I need a finger guard for the front of a spray gun's trigger, 20,000 a year. Datum: needle axis, x back from the body's nose face, z up, in mm.

At the top it is clamped on the needle axis, between a sealing ring whose front face is at x −1.5 and a hexagon collar. A round boss on the collar, 14.9 across, passes through it; we cut the boss to suit your thickness.

At the bottom it hooks by hand into a loose plate, 3 thick, with a 6 mm hole. The hole's centre on the upper face is x 47.7, z −145, its axis running down and 17° back. It mustn't shake out, yet must unhook to free the handle.

The trigger's top front edge rests under the guard at x −6.4, z −18.5. Leave 30 for gloved fingers in front of the trigger, whose face runs from x 1 at z −46 to x −12 at z −108. Expect knocks, paint and solvent.

The strap is half-hard 304 stainless, 1.2 mm thick and 12 mm wide. It is cut from wider strip, since the eye is 23 mm across, and bent in a progressive die. It needs no plating and springs a little, which the hook uses. Its edges are brushed for the fingers.

The top is a 23 mm eye with a 15.1 mm hole for the boss. From there the strap narrows to 7 mm and slopes forward over the trigger's top edge, so it is also the trigger's rest stop. It then runs down about 35 mm or more in front of the finger face and back under the grip.

The end is a 3.5 mm tongue with barbs 5.4 mm wide. Through the middle of the 6 mm hole they pass, since 5.9 mm is free there. The strap then springs the tongue 1.6 mm off centre, where the hole is too narrow for them. Pressing it to the middle frees it.

A drop of a metre onto the strap may bend it; that is to be tested.

The model, in FreeCAD:

```python
"""Strap."""

import FreeCAD as App
import Part
from FreeCAD import Vector
from math import cos, radians, sin, tan

RAKE = 17
SOCKET_X = 24.3
SOCKET_DROP = 42.5
STRAP_T, STRAP_W, NECK_W, NECK, EYE_D = 1.2, 12, 7, (9, 27), 23
EYE_HOLE = 15.1
GASKET_T = 1.5
TONGUE_W, TONGUE_L, TONGUE_R, TONGUE_BACK, STRAP_HOLE, STRAP_HOLE_AT = 3.5, 7.3, 1.8, 2.5, 6, 14.5
BARB_W, BARB_L, TONGUE_OFF = 5.4, 2.5, 1.6  # the barbs pass the bracket's hole only at its middle
BRACKET_L = 20
HANDLE_L = 103
EYE_X = -GASKET_T - STRAP_T
RAKED = (App.Placement(Vector(SOCKET_X, 0, 0), App.Rotation(Vector(0, 1, 0), 180 - RAKE))
         * App.Placement(Vector(0, 0, SOCKET_DROP), App.Rotation()))  # z runs down the handle, x forward
HOOKED = RAKED.multVec(Vector(BRACKET_L - TONGUE_OFF, 0, HANDLE_L - 1.15))
STRAP_PATH = [(EYE_X + STRAP_T / 2, 0), (EYE_X + STRAP_T / 2, -15.5, 5), (-39, -35, 15), (-50.5, -94, 290), (-43, -162.5, 13), (HOOKED.x, HOOKED.z, TONGUE_R),
              (HOOKED.x + TONGUE_L * sin(radians(RAKE)), HOOKED.z - TONGUE_L * cos(radians(RAKE)))]


def strap_side(off):
    """Points of the strap's path moved sideways by off: its ends, and three for each bend."""
    points = [Vector(x, 0, z) for x, z, *_ in STRAP_PATH]
    ways = [(b - a).normalize() for a, b in zip(points, points[1:])]
    stations = [(points[0], ways[0])]
    for p, d0, d1, row in zip(points[1:], ways, ways[1:], STRAP_PATH[1:]):
        r, half = row[2], d0.getAngle(d1) / 2
        stations += [
            (p - d0 * (r * tan(half)), d0),
            (p + (d1 - d0).normalize() * (r / cos(half) - r), (d0 + d1).normalize()),
            (p + d1 * (r * tan(half)), d1),
        ]
    stations.append((points[-1], ways[-1]))
    return [Vector(p.x - off * d.z, 0, p.z + off * d.x) for p, d in stations]


def strap_frame(k):
    """A plane on the strap's k-th straight: x along it, y across it."""
    a, b = (Vector(x, 0, z) for x, z, *_ in STRAP_PATH[k:k + 2])
    along, across = (b - a).normalize(), Vector(0, 1, 0)
    return App.Placement(a, App.Rotation(along, across, along.cross(across), "XYZ"))


def prism(plane, points, depth):
    """A block from corners (u, v), reaching depth to both sides of the plane."""
    corners = [Vector(u, v, -depth) for u, v in points]
    block = Part.Face(Part.makePolygon(corners + corners[:1])).extrude(Vector(0, 0, 2 * depth))
    block.Placement = plane
    return block


left, right = strap_side(STRAP_T / 2), strap_side(-STRAP_T / 2)
edges = [Part.makeLine(right[0], left[0]), Part.makeLine(left[-1], right[-1])]
for points in left, right:
    for i in range(1, len(points) - 1, 3):
        edges.append(Part.makeLine(points[i - 1], points[i]))
        edges.append(Part.Arc(points[i], points[i + 1], points[i + 2]).toShape())
    edges.append(Part.makeLine(points[-2], points[-1]))
side = Part.Face(Part.Wire(Part.sortEdges(edges)[0]))
strap = side.extrude(Vector(0, STRAP_W, 0)).translated(Vector(0, -STRAP_W / 2, 0))

sole = strap_frame(4)
end, barb = sole.inverse().multVec(HOOKED).x, TONGUE_L - BARB_L
for way in 1, -1:
    strap = (
        strap
        .cut(prism(strap_frame(1), [(u, way * v) for u, v in ((-9, NECK_W / 2), (NECK[0], NECK_W / 2), (NECK[1], STRAP_W / 2), (NECK[1], 9), (-9, 9))], 30))
        .cut(prism(sole, [(u, way * v) for u, v in ((end - TONGUE_BACK, TONGUE_W / 2), (end - TONGUE_BACK, 9), (end + 9, 9), (end + 9, TONGUE_W / 2))], 3))
        .cut(prism(strap_frame(5), [(u, way * v) for u, v in ((2, TONGUE_W / 2), (barb, TONGUE_W / 2), (barb, BARB_W / 2), (9, BARB_W / 2), (9, 9), (2, 9))], 1))
    )
strap = strap.cut(Part.makeCylinder(STRAP_HOLE / 2, 4, sole.multVec(Vector(end - STRAP_HOLE_AT, 0, -2)),
                                    sole.Rotation.multVec(Vector(0, 0, 1))))

eye = Vector(EYE_X, 0, 0)
strap = strap.fuse(Part.makeCylinder(EYE_D / 2, STRAP_T, eye, Vector(1, 0, 0)))
strap = strap.cut(Part.makeCylinder(EYE_HOLE / 2, -EYE_X, eye, Vector(1, 0, 0)))

result = strap.removeSplitter()
Part.show(result)
```
